- A bare conductor inside an ion pump, from the anode wiring up to the pin of a ceramic feedthrough.
- Datum: the lower M3 screw's axis, y = 0, where it meets the top of the wiring, z = 0.
- Lower end: clamped there by the upright M3 screw, with a 7 mm washer.
- Upper end: a coupler's flat face at y = 109 mm, its axis along y at z = 95 mm. An M3 screw enters it from the side of the lower end; its washer is also 7 mm.
- The two ends may be 1 mm out of place with each other in y or z. The pin must not feel more than about 2 N from that.
- Carries +7 kV and milliamps; ultra-high vacuum, baked to 400 °C.
- Quantity: 200 a year.

Flexibility matters more than conductance, since the current is only milliamps and a side load could crack the feedthrough's ceramic. So the part is a thin L-shaped strip that bends as a spring.

I use 304L, 1 mm thick and 9 mm wide, just wider than the washers. For the lower leg, EI is about 145,000 N mm². Over 109 mm it gives 3EI/L³ = 0.3 N per mm with its far end free to turn, and four times that, 1.3, with the end held. The 95 mm upper leg turns with the corner at its foot, and gives about 1.2 N per mm in y. A 1 mm error therefore stays below 2 N. At 2 mm thick it would be eight times stiffer.

The strip is laser cut and folded once, with a 1 mm inside radius. Its outer face meets the coupler at 109 mm. Both holes are 3.6 mm, for some adjustment, with 4.5 mm from hole centre to strip end. The strip is tumbled, because sharp edges emit at 7 kV.

CAD program (OpenSCAD, mm):

```openscad
// Riser. Its two long legs give at about 1 N a mm, so that the weldment's error and growth don't load the pin.
// Here x runs along the brief's y, but starts at the strip's end: the lower screw's axis is at x = 4.5.

$fn = 96;
eps = 0.01;

BOX_H = 207.8;
INLET_Z = 294.8;
BOSS_H = 17;
MID_Z = BOSS_H + BOX_H / 2;
M3_CLEAR = 3.6;
PORT_Z = INLET_Z - 48.7;
ELEMENT_PLAY = 1.5;
TAB_Z = 30;
TAB_HOLES_Y = [61, 71];
RIBBON_W = 9;
RIBBON_T = 1;
BUS_Z = MID_Z - ELEMENT_PLAY / 2 + TAB_Z;
COUPLER_Y = -48;
RISER_Z = BUS_Z + RIBBON_T;
RISER_FOOT = TAB_HOLES_Y[0] - COUPLER_Y + RIBBON_W / 2;
RISER_H = PORT_Z - RISER_Z + RIBBON_W / 2;

// Rectangle from the origin, its lower right corner rounded.
module rounded_corner(width, height, r) {
    hull() {
        square([width - r, height]);
        translate([width - r, r]) circle(r);
        translate([width - r, r]) square([r, height - r]);
    }
}

// Strip folded to an L: the foot runs from x = 0, the leg rises at its far end.
module angle(foot, leg, width, t) {
    rotate([90, 0, 0])
        linear_extrude(width, center = true)
            difference() {
                rounded_corner(foot, leg, 2 * t);
                translate([-eps, t])
                    rounded_corner(foot - t + eps, leg - t + eps, t);
            }
}

difference() {
    angle(RISER_FOOT, RISER_H, RIBBON_W, RIBBON_T);
    translate([RIBBON_W / 2, 0, -eps])
        cylinder(d = M3_CLEAR, h = RIBBON_T + 2 * eps);
    translate([RISER_FOOT - RIBBON_T - eps, 0, PORT_Z - RISER_Z])
        rotate([0, 90, 0])
            cylinder(d = M3_CLEAR, h = RIBBON_T + 2 * eps);
}
```
